The frame of a hinged steel door has two upright tubes, 40 mm wide and 25 mm deep, with 484 mm between them. Cross members at top and bottom must keep it square and lie flush with the uprights on both faces, since a sheet skin covers one of them. The door hangs on one upright, and someone may lean on the handle at the other: 450 N downward with the door's own share, carried by the two cross members. 80 pieces a year are needed.

Each cross member takes 225 N across 484 mm. Held by its welds at both ends, it bends with 225 x 0.242 = 54 Nm. A 40 x 25 mm tube with 2 mm walls, standing on its 25 mm side, has a section modulus of about 2,400 mm³, so the stress is 23 MPa. The skin stiffens the frame further.

Taking the uprights' own section makes both faces flush without packing, and the welds join equal walls. The piece is sawn square to 484 mm from S235 tube, has no holes, and serves at top and bottom alike.

The model, in FreeCAD:

```python
"""Service rail."""

import FreeCAD as App
import Part
from FreeCAD import Vector

BEAM = 100
BEAM_Y = (62, 938, 1814)  # front, middle and rear beam
POST = 80
REAR = BEAM_Y[2] + BEAM / 2
GANTRY_Y = (1015, REAR - POST / 2)
BAYS = ((BEAM_Y[0] + POST / 2, GANTRY_Y[0] - POST / 2), (GANTRY_Y[0] + POST / 2, GANTRY_Y[1] - POST / 2))
SHEET = 2
LOCK_POST_W = 150
SERVICE_Y = (BAYS[1][0] + LOCK_POST_W, BAYS[1][1])  # its clear opening
SERVICE_STILE_Y = (SERVICE_Y[0] + 25, SERVICE_Y[1] - 30)
STILE_W = 40
STILE_D = 25


def box_tube(width, height, wall, length, extruded=False):
    """Rectangular tube along x, centred. Steel tube has corners of two walls, an extrusion sharp ones."""
    inner_width = width - 2 * wall
    inner_height = height - 2 * wall
    outer = Part.makeBox(length, width, height, Vector(-length / 2, -width / 2, -height / 2))
    inner = Part.makeBox(length, inner_width, inner_height, Vector(-length / 2, -inner_width / 2, -inner_height / 2))
    if not extruded:
        outer = outer.makeFillet(2 * wall, [e for e in outer.Edges if abs(e.CenterOfMass.x) < 0.01])
        inner = inner.makeFillet(wall, [e for e in inner.Edges if abs(e.CenterOfMass.x) < 0.01])
    return outer.cut(inner)


SERVICE_RAIL_L = SERVICE_STILE_Y[1] - SERVICE_STILE_Y[0] - STILE_W
width = STILE_D
height = STILE_W
wall = SHEET
length = SERVICE_RAIL_L
extruded = False

result = box_tube(width, height, wall, length, extruded)
Part.show(result)
```
